The feeder's trolley has two rings of 45 mm slotted profile, one above the other, and only the corner pieces join them. Design the piece for two diagonally opposite corners.

Datum is the lower ring's outer bottom corner: x points out of the frame along the long rail, y runs into it along the cross rail, z is up. The long rail ends at x = 0, y 0 to 45, with an M12 thread in its middle; its side lies at y = 0. The cross rail starts at y = 45, flush at x = 0, with a mid-height slot for M8 nuts 20 long. The rings fill z 0 to 45 and 95 to 140. The deck's top is at 155; above it the corner pieces guide a hood. Castor plates pass under z = 0.

Two corners may carry the full station, with 150 N pressed down over one of them: 55 x 9.81 / 2 + 150 = 420 N. People lean on the station and reach over the deck. We need 400 a year.

The piece has to carry 420 N across the 50 mm between the rings and keep the upper one from swaying. I use an 80 x 80 x 8 angle of 6063, sawn to 213, drilled, tumbled and powder coated. A flat strip would bend easily out of its plane; the second leg, lying along the long rail's side, prevents that without screws.

The screwed leg has two holes at each ring, at z = 22.5 and 117.5. The M12 at y = 22.5 goes into the long rail's end. The M8 at y = 60 goes into the cross rail, where its nut reaches from 50 to 70 and so clears the joint at 45. Together they also tie the two rails.

The M12 head is sunk 7.4 deep, which a 6 mm wall couldn't take. Flush heads leave nothing to catch on. The angle ends level with the ring's underside, above the castor plate, and runs on to 58 above the deck to guide the hood. There its free corners are cut off by 20, because hands pass them.

The part in OpenSCAD (millimetres):

```openscad
// Mirrored corner guide.

$fn = 96;

eps = 0.01;

CLEAR = [[3, 3.4], [4, 4.5], [5, 5.5], [6, 6.6], [8, 9], [10, 11], [12, 13.5]];
SUNK_HEAD = 2.24;  // ISO 10642: head over thread diameter
DECK_Z = 265;  // deck over the floor
DECK_T = 10;
RAIL = 45;
PAD_T = 5;
FOOT_T = 10;
CASTOR_H = 100;
UPPER_TOP = -DECK_T - PAD_T;
LOWER_BOTTOM = CASTOR_H + FOOT_T - DECK_Z;
LOWER_TOP = LOWER_BOTTOM + RAIL;
RING_Z = [LOWER_TOP - RAIL / 2, UPPER_TOP - RAIL / 2];
GUIDE_LEG = 80;
GUIDE_T = 8;
GUIDE_TOP = 58;
GUIDE_LEAD = 20;
GUIDE_SCREW = 60;
GUIDE_HOLES = [[12, RAIL / 2], [8, GUIDE_SCREW]];  // screw, and how far from the corner

// Cutter for a countersunk screw: its head is flush with z = 0, its shank points down.
module countersink(d, depth) {
    head_h = (SUNK_HEAD - 1) * d / 2;
    translate([0, 0, -depth - eps])
        cylinder(d = lookup(d, CLEAR), h = depth + 2 * eps);
    // The 90 degree cone runs on past the face.
    translate([0, 0, -head_h])
        cylinder(r1 = d / 2, r2 = SUNK_HEAD * d / 2 + eps, h = head_h + eps);
}

// Angle that ties the two rings together and stands above the deck to guide a hood.
// Here z = 0 is the deck's top, 155 above the datum at the lower ring's underside,
// and y points out of the frame; the mirror at the end turns y into it.
module corner_guide() {
    end = GUIDE_T - GUIDE_LEG;
    leg = [
        [end, LOWER_BOTTOM],
        [GUIDE_T, LOWER_BOTTOM],
        [GUIDE_T, GUIDE_TOP],
        [end + GUIDE_LEAD, GUIDE_TOP],
        [end, GUIDE_TOP - GUIDE_LEAD]
    ];
    difference() {
        union() {
            rotate([90, 0, 90])
                linear_extrude(GUIDE_T)
                    polygon(leg);
            translate([0, GUIDE_T, 0])
                rotate([90, 0, 0])
                    linear_extrude(GUIDE_T)
                        polygon(leg);
        }
        for (hole = GUIDE_HOLES, z = RING_Z)
            translate([GUIDE_T, -hole[1], z])
                rotate([0, 90, 0])
                    countersink(hole[0], GUIDE_T);
    }
}

mirror([0, 1, 0])
    corner_guide();
```
